- One line's spring contact in an RJ45 port. It must change places with its neighbour near the plug, to reduce crosstalk.
- Datum: x from its tail, y back from the jack's face, z from the nose's middle.
- Board: 0.7 hole at z = 5.1, y = 12.3 to 13.9; 1.0 of room behind.
- Plug: meets the contact at x = 1.02, near y = 8, and lifts it 0.3 to 0.75; its slots need a strip under 0.5 wide.
- Carrier: grips the leg from y = 7 to 8.5 in a way 0.6 wide and 0.5 high; the tip rests on a floor at z = -0.63, in a 0.6 slot from y = 10.5.
- The neighbour's leg, 0.4 thick, crosses above at z = 6.2.
- Housing wall at y = 2.4.
- At least 0.98 N, 750 matings, 1.5 A.
- Three a jack: 3,000,000 a year.

The spring has to fit between the housing wall and the board, so the strip runs forward, turns down in a hairpin at y = 2.9 and slopes back at 24° to the tip. It is spring-temper phosphor bronze, 0.4 thick, stamped, formed and gold plated.

The beam is 0.45 wide for the plug's slots. The hairpin bends most, so it is 0.64: at an estimated 1.45 N on 5 mm, 1.45 × 5 / (0.64 × 0.4² / 6) = 425 MPa. Inside bends are 0.8, twice the thickness, so that the strip forms without cracking.

The leg shifts sideways by 1.02 between y = 4.2 and 6, as near to the plug as the hairpin allows, and passes 0.7 below the neighbour's. The 0.64 width continues into the 0.6 way, which grips it.

The tail measures 0.60 across its corners, enters the 0.7 hole freely for solder, and stands out 0.8. The form is the seated one; the die sets the free tip slightly lower for preload.

The part in CadQuery (millimetres):

```python
"""Low crossing contact."""

from math import cos, radians, sin, tan
import cadquery as cq

PITCH = 1.02
LEDGE_Z = 3.6
BAY_FLOOR = -1
BAY_TOP = 6.9
BOARD_T = 1.6
BOARD_Y = 12.3
BOARD_BACK = BOARD_Y + BOARD_T
STRIP_T, BEND_R, TAIL_OUT = 0.4, 0.8, 0.8
CONTACT_W = 0.45
HAIRPIN_W = 0.64
LOW_Z = 5.1
KNEE_Y, KNEE_Z, SLOPE, CONTACT_END = 2.9, 3.2, 24, 11.1
TAPER_L, JOG_Y, JOG_END = 1.1, 4.2, 6
CONTACT_TIP_Z = KNEE_Z - (CONTACT_END - KNEE_Y) * tan(radians(SLOPE))
BRIDGE_END = 8.5


def leg_plan(jog):
    """A contact's leg from its tail to its hairpin, as y, x and width: wide where it is pressed into the carrier and where it bends most."""
    return [(BOARD_BACK + TAIL_OUT, 0, CONTACT_W), (BRIDGE_END + TAPER_L, 0, CONTACT_W), (BRIDGE_END, 0, HAIRPIN_W),
            (JOG_END, 0, HAIRPIN_W), (JOG_Y, jog, HAIRPIN_W)]


def beam_plan(jog):
    """A contact's beam from its hairpin to its tip; it narrows before it enters the plug's slot."""
    knee_end = KNEE_Y + BEND_R + STRIP_T / 2
    return [(knee_end, jog, HAIRPIN_W), (knee_end + TAPER_L, jog, CONTACT_W)]


def plan_prism(plan, height):
    """The plan's outline, extruded from the ledge to a height."""
    outline = [(x - w / 2, y) for y, x, w in plan] + [(x + w / 2, y) for y, x, w in reversed(plan)]
    return cq.Workplane("XY", origin=(0, 0, LEDGE_Z)).polyline(outline).close().extrude(height - LEDGE_Z)


row = LOW_Z
jog = PITCH

hairpin, tip = (KNEE_Y - STRIP_T, jog, HAIRPIN_W), (BOARD_Y, jog, CONTACT_W)
leg = plan_prism([*leg_plan(jog), hairpin], BAY_TOP)
beam = plan_prism([tip, *reversed(beam_plan(jog)), hairpin], BAY_FLOOR)

# The bent strip from the side, with sharp corners that are then rounded inside and outside
half = STRIP_T / 2
slope = radians(SLOPE)
knee_rise = half / cos(slope) - half * tan(slope)
strip = (
    cq.Workplane("YZ")
    .polyline([
        (BOARD_BACK + TAIL_OUT, row + half),
        (KNEE_Y - half, row + half),
        (KNEE_Y - half, KNEE_Z - knee_rise),
        (CONTACT_END - half * sin(slope), CONTACT_TIP_Z - half * cos(slope)),
        (CONTACT_END + half * sin(slope), CONTACT_TIP_Z + half * cos(slope)),
        (KNEE_Y + half, KNEE_Z + knee_rise),
        (KNEE_Y + half, row - half),
        (BOARD_BACK + TAIL_OUT, row - half),
    ])
    .close()
    .extrude(2 * PITCH, both=True)
)
strip = strip.edges("|X").filter(lambda e: abs(e.Center().y - (KNEE_Y + half)) < 1e-4).fillet(BEND_R)
strip = strip.edges("|X").filter(lambda e: abs(e.Center().y - (KNEE_Y - half)) < 1e-4).fillet(BEND_R + STRIP_T)

result = leg.union(beam).intersect(strip)
```
